A bottle cap's insert needs a face seal against the glass lip, one per cap, 10,000 caps a year.

Measure from the underside of the insert's flange, which is 41.5 mm across. A 29.2 mm spigot goes down from its middle. An O-ring, 30.6 mm over its outside, begins 2 mm below the flange. The glass lip bears from 31 to 41 mm across, and the collar's thread turns round the seal with its crests at 42.6 mm.

Closing presses the seal with 300 N, and it must keep sealing as the plastics around it creep by a tenth or two. It has to stay on the insert when the cap is lifted off. Methanol, acetonitrile and ethanol vapour reach the side toward the bottle; steam at 121 °C reaches all of it.

Creep nearby calls for rubber, and repeated steam for silicone. Solvent vapour is kept off all but its cut edges by a thin PTFE face on the bottle's side, bought as part of the sheet. A flat ring then needs only one stroke of a steel-rule die.

Thickness is 2 mm, filling the space between flange and O-ring, so the O-ring helps to keep it on. The 28.5 mm bore stretches about 2.5% over the spigot and grips it. At 41.5 mm outside it covers the lip and stays inside the turning thread, even after that stretch; whether it still does when squeezed is to be tested.

The lip's 565 mm² takes 300 N at 0.53 MPa. In a 50 Shore A grade I expect about 15% squeeze, or 0.3 mm, which is more than the creep to be followed; this is to be tested.

The model, in OpenSCAD:

```openscad
// Gasket; z runs from its PTFE face, on the bottle's side, up to the underside of the insert's flange at z = 2.

$fn = 96;

gasket_d = 41.5;  // 50 Shore A, clear of the thread's crest; the lip of a GL45 neck squeezes it about 15%
gasket_bore = 28.5;  // stretched over the spigot, PTFE face toward the bottle
gasket_t = 2;
eps = 0.01;

difference() {
    cylinder(d = gasket_d, h = gasket_t);
    translate([0, 0, -eps])
        cylinder(d = gasket_bore, h = gasket_t + 2 * eps);
}
```
